In a robot's head, a servo nods the head up and down. Bearings elsewhere carry the weight; your bracket only has to keep the servo's case from turning, against 1.3 N m.

Datum: floor of the U-shaped yoke, on the neck's axis, with x along the nodding axis, which runs 65 mm above the floor. The yoke's arms are 74 mm apart inside, and it is 40 mm deep. A 21 mm round pilot stands 2.5 mm out of the floor, and the yoke is held by four M3 screws round it, on a 30 mm circle at 45 degrees to x. Two other screw heads, 5.7 mm wide, stand on the floor at x = -24 and 24.

The servo's output lies on the nodding axis and points to +x. Its case, 40 by 20 mm, hangs upright with its middle 10 mm below that axis. Its mounting ears face +x at x = 17, with 4.4 mm holes at 48 by 10 mm. The drive train settles the exact position, so leave the case some float until it is tightened. 150 a year.

The bracket carries torque and no weight, so a simple L of bent sheet is enough. Its foot drops over the 21 mm pilot and shares the yoke's four screws. Its upright stands at x = 17 to 20, where the servo's ears lie flat against it.

The case passes through a window of 40.6 by 20.6 mm. That gives 0.3 mm of float each way, and the ears' wide holes allow more, so the drive train can centre the servo before its screws are tightened. Rails of 9.7 mm remain beside the window. They work edge-on. The ears' screws, 48 mm apart, pass 1.3 N m on as 27 N sideways at each end, which bends each rail in an S with 13.5 N x 20.3 mm at its ends. That is about 6 MPa, and at most 13 MPa where the round top narrows the rail to 6.8 mm; the sheet yields near 190 MPa.

Thread length sets the thickness: 3 mm holds six turns of M3, so the ears need no nuts, which would be hard to reach here. I take 5052-H32 because it bends without cracking, at a 3 mm inside radius. Pilot hole, the screw holes round it and threads are made after bending, so the bend's error doesn't shift them. Two of those screw holes start only 1.7 mm from the bend, which would pull them oval if they were cut in the flat. The foot ends at x = -19, 2.1 mm short of the screw head there, and the top is rounded about the nodding axis.

The model, in CadQuery:

```python
"""Servo arm. Stands on the yoke's floor, and takes only the servo's torque; the servo is tightened once the drive train has centred it."""

import math
import cadquery as cq

AXIS_Z = 440  # nodding axis; this and NECK_Z are heights in the robot, while the part's own z = 0 is the yoke's floor
NECK_Z = 265
NECK_T = 3
BEARING_W = 7
SPACER_L = 18
HOUSING_FLOOR = 2
NECK_L = 66
HUB_ROOF = 4
PILOT_HOLE_D = 21.25
YOKE_PCD = 30
SERVO_L = 40
SERVO_W = 20
SERVO_OFFSET = 10
SERVO_HOLES = (48, 10)
TILT_SERVO_PLAY = 0.6
YOKE_W = 40
YOKE_T = 3
ARM_X = 20
ARM_TOE = 19
CLEAR = {2: 2.2, 2.5: 2.7, 3: 3.4, 4: 4.5, 5: 5.5}
NECK_TOP = NECK_Z + NECK_T
HOUSING_H = HOUSING_FLOOR + 2 * BEARING_W + SPACER_L
SHOULDER_Z = NECK_TOP + HOUSING_H
YOKE_Z = SHOULDER_Z + NECK_L + HUB_ROOF
YOKE_H = AXIS_Z - YOKE_Z


def ring_of(radius, count, start=0):
    """Points evenly round a circle."""
    return [(radius * math.cos(a), radius * math.sin(a)) for a in (math.radians(start + 360 * k / count) for k in range(count))]


def corners(size, at=(0, 0)):
    """The four corners of a rectangle."""
    return [(at[0] + i * size[0] / 2, at[1] + j * size[1] / 2) for i, j in ((1, 1), (-1, 1), (-1, -1), (1, -1))]


YOKE_HOLES = ring_of(YOKE_PCD / 2, 4, 45)
EAR_HOLES = corners(SERVO_HOLES, (SERVO_OFFSET, 0))

axis = YOKE_H - YOKE_T

# foot and arm, bent from one strip
part = (
    cq.Workplane("XZ")
    .moveTo(-ARM_TOE, 0)
    .lineTo(ARM_X - 2 * YOKE_T, 0)
    .tangentArcPoint((ARM_X, 2 * YOKE_T), relative=False)
    .lineTo(ARM_X, 2 * axis)
    .lineTo(ARM_X - YOKE_T, 2 * axis)
    .lineTo(ARM_X - YOKE_T, 2 * YOKE_T)
    .tangentArcPoint((ARM_X - 2 * YOKE_T, YOKE_T), relative=False)
    .lineTo(-ARM_TOE, YOKE_T)
    .close()
    .extrude(YOKE_W / 2, both=True)
)

# the arm ends round the nodding axis
part = part.intersect(
    cq.Workplane("YZ").slot2D(2 * axis + YOKE_W, YOKE_W, 90).extrude(2 * ARM_X, both=True)
)
part = part.edges("|Z").edges("<X").fillet(4)

# pilot and screws in the foot
part = part.cut(cq.Workplane("XY").circle(PILOT_HOLE_D / 2).extrude(YOKE_T))
part = part.cut(cq.Workplane("XY").pushPoints(YOKE_HOLES).circle(CLEAR[3] / 2).extrude(YOKE_T))

# servo window and ear holes, about the output's axis
servo_plane = cq.Plane(origin=(0, 0, axis), xDir=(0, 0, -1), normal=(1, 0, 0))
window = (
    cq.Workplane(servo_plane)
    .center(SERVO_OFFSET, 0)
    .rect(SERVO_L + TILT_SERVO_PLAY, SERVO_W + TILT_SERVO_PLAY)
    .extrude(ARM_X)
    .edges("|X")
    .fillet(1)
)
ears = cq.Workplane(servo_plane).pushPoints(EAR_HOLES).circle(1.5).extrude(ARM_X)

result = part.cut(window).cut(ears)
```
